Design the outline and holes of the main circuit board in a motor's encoder; the layout is done separately. It lies square to the shaft, under a round cover. From the axis, with the cable's side at 0°:

1. Two 2.2 mm fixing screws at radius 22.3, at 135° and 315°.
2. Nine pins, 0.4 mm square, 1.27 mm pitch, in a row across the 180° line at 21.8 mm.
3. An emitter at 14.5 mm, at 180°, with two legs 0.5 mm square, 2.54 mm apart across that line.
4. Two adjusting screws below the board at radius 23, at 90° and 270°, heads 5 mm wide. They are tightened while the encoder runs, with this board in place. First the board is turned with the encoder about the axis, up to 2.4° either way, and it keeps that angle; the screws don't turn with it, nor does the cover, which goes on afterwards with its cable.
5. The cable's jacket ends at 21.5 mm. Its eleven cores rise past the board in a row 13.3 mm wide, 18.7 to 19.5 mm out.
6. Ribs in the cover start at radius 25.6.

Surroundings at 90 °C; 50,000 boards a year.

I start from the largest disc that the cover allows, 50.4 mm, which clears its ribs by 0.4 mm, and cut away only what others need. The board is 1.6 mm FR4 of a high-temperature grade, with a routed outline.

On the cable's side the board ends in a flat at 20.5 mm. A notch 17 mm wide goes in further, to 18 mm, so the row of cores passes with 0.7 mm behind it and almost 2 mm at each side. With the board turned by its full 2.4°, 0.4 mm and 1 mm are left at the tightest.

The adjusting screws have to be turned with the encoder live. Two notches 7 mm wide, open to the rim and reaching in to 19.5 mm, let a driver and the 5 mm heads through. The screws go in with the board at mid-turn, where the heads have 1 mm at each side. A turn of 2.4° shifts the notches by 0.96 mm at the screws; the 0.04 mm then left beside the heads is less than routing can hold, but a 4.5 mm driver still has 0.3 mm.

Holes follow the parts: 2.4 mm for the fixing screws, 0.65 for pins that measure 0.57 across their corners, and 0.9 for emitter legs that measure 0.71.

The part in CadQuery (millimetres):

```python
"""Encoder board."""

from math import cos, radians, sin
import cadquery as cq

BOARD_T = 1.6
BASE_SCREW_R = 23
POST_R = 22.3
POST_ANGLES = (135, 315)
OPTIC_R = 14.5
HEADER_X, HEADER_PINS, HEADER_PITCH, HEADER_HOLE = -21.8, 9, 1.27, 0.65
BOARD_D = 50.4
BOARD_FLAT = 20.5
LED_PITCH = 2.54
LED_HOLE = 0.9
WIRE_GAP_X, WIRE_GAP_W, DRIVER_GAP = 18, 17, 7  # notches in the board, for the cable's cores and over the adjusting screws
HEADER_Y = [(k - (HEADER_PINS - 1) / 2) * HEADER_PITCH for k in range(HEADER_PINS)]


def polar(r, angle):
    return r * cos(radians(angle)), r * sin(radians(angle))


wire_gap = (
    cq.Workplane("XY")
    .box(10, WIRE_GAP_W, BOARD_T, centered=(True, True, False))
    .edges("|Z")
    .fillet(1)
    .translate((WIRE_GAP_X + 5, 0, 0))
)

result = (
    cq.Workplane("XY")
    .circle(BOARD_D / 2)
    .extrude(BOARD_T)
    .pushPoints([(BOARD_FLAT + 5, 0)])  # flat on the cable's side
    .rect(10, BOARD_D)
    .cutBlind(BOARD_T)
    .cut(wire_gap)
    .pushPoints([(0, BASE_SCREW_R + 2), (0, -BASE_SCREW_R - 2)])
    .slot2D(4 + DRIVER_GAP, DRIVER_GAP, 90)
    .cutBlind(BOARD_T)
    .pushPoints([polar(POST_R, a) for a in POST_ANGLES])
    .circle(1.2)
    .cutBlind(BOARD_T)
    .pushPoints([(HEADER_X, y) for y in HEADER_Y])
    .circle(HEADER_HOLE / 2)
    .cutBlind(BOARD_T)
    .pushPoints([(-OPTIC_R, LED_PITCH / 2), (-OPTIC_R, -LED_PITCH / 2)])
    .circle(LED_HOLE / 2)
    .cutBlind(BOARD_T)
)
```
